- Keeps dust and wiping water out of a control box, between its screwed door and a steel frame behind the opening.
- The opening is 300 x 575 mm. The door is a 296 x 571 mm sheet of 1.2 mm stainless steel, which lies in it. It is stiffened by two upright ribs, 10 mm deep, 3 mm thick and 480 mm long, 129 mm to either side of its middle.
- Four M6 screws at (±136, ±273.5) mm from the opening's centre pull the door towards the frame. Their tapped holes go right through the frame into the box. Water must not creep in along them.
- A mounting plate 280 mm wide and 480 mm high, centred 13.5 mm above the opening's centre, must pass through the seal.
- About 1 mm is left between door and frame when closed.
- The door is taken off for service, and the seal must stay in place.
- 60 a year.

A closed gap of 1 mm suits a soft foam 1.5 mm thick: it is squeezed by a third, or 0.5 mm. Even a very soft closed-cell foam then presses back with some 0.01 N/mm², which is 0.06 N per mm of edge on the 6 mm that the door covers. Along the sides the ribs hold the door well enough to keep about half the squeeze. The top and bottom edges have no rib: between screws 272 mm apart, a strip of the sheet 100 mm wide (I = 14.8 mm⁴) would bow 5 x 0.06 x 272⁴ / (384 x 193,000 x 14.8) = 1.5 mm, three times the squeeze. The seal would hardly touch there and would let water in. The door's designer is therefore asked for a cross rib 10 x 3 x 230 mm at top and bottom, 268 mm from the door's centre. Together with the strip it has I = 1,000 mm⁴, which brings that bow down to 1.5 x 14.8 / 1,000 = 0.02 mm; the 21 mm of bare sheet beyond each end add some 0.01 mm. The seal's corners leave 9 mm free at each end of these ribs. The foam is self-adhesive and sticks to the frame, so it stays there when the door comes off.

The ring fills the 300 x 575 mm opening on the outside and is 8 mm wide. That leaves 284 mm inside, and the 280 mm plate passes with 2 mm at each side.

The screws lie too far in for an 8 mm band, so each corner widens into a lobe that surrounds its 6.6 mm hole. The lobe keeps out water that comes between door and frame, but its hole is 0.6 mm wider than the screw: water that gets under the head still runs along the thread into the box. The door's designer is therefore also asked for a rubber-faced M6 sealing washer under each head, which stops the water before it reaches the thread. As drawn, the door has neither the cross ribs nor these washers. Until it gets them, water comes in at its top and bottom edges and along its screws, so it must not be made without them. The lobes start 261.5 mm from the centre, and the plate's top reaches 253.5, so they do not narrow its way. The inner corners are rounded 4 mm. Laser cutting makes the ring in one piece without a die and leaves no joints to leak.

The model, in CadQuery:

```python
"""Door seal."""

import cadquery as cq

CLEAR = {3: 3.4, 4: 4.5, 5: 5.5, 6: 6.6, 8: 9, 10: 11, 12: 13.5, 20: 20.5}
DOOR_OPENING = (300, 575)
PANEL_INSET = 14
TAB_LAP = 8
SEAL_T = 1.5

lap = 0
t = SEAL_T
hole = CLEAR[6]

w, h = DOOR_OPENING
spots = (w - 2 * PANEL_INSET, h - 2 * PANEL_INSET, 2, 2)

clear = (
    cq.Workplane("XY")
    .rect(w - 2 * TAB_LAP, h - 2 * TAB_LAP)
    .extrude(t)
    .cut(cq.Workplane("XY").rarray(*spots).rect(24, 24).extrude(t))
    .edges("|Z")
    .fillet(4)
)

part = (
    cq.Workplane("XY")
    .box(w + 2 * lap, h + 2 * lap, t, centered=(True, True, False))
    .edges("|Z")
    .fillet(3)
    .cut(clear)
    .faces(">Z")
    .workplane(origin=(0, 0, t))
    .rarray(*spots)
    .hole(hole)
)

result = part
```
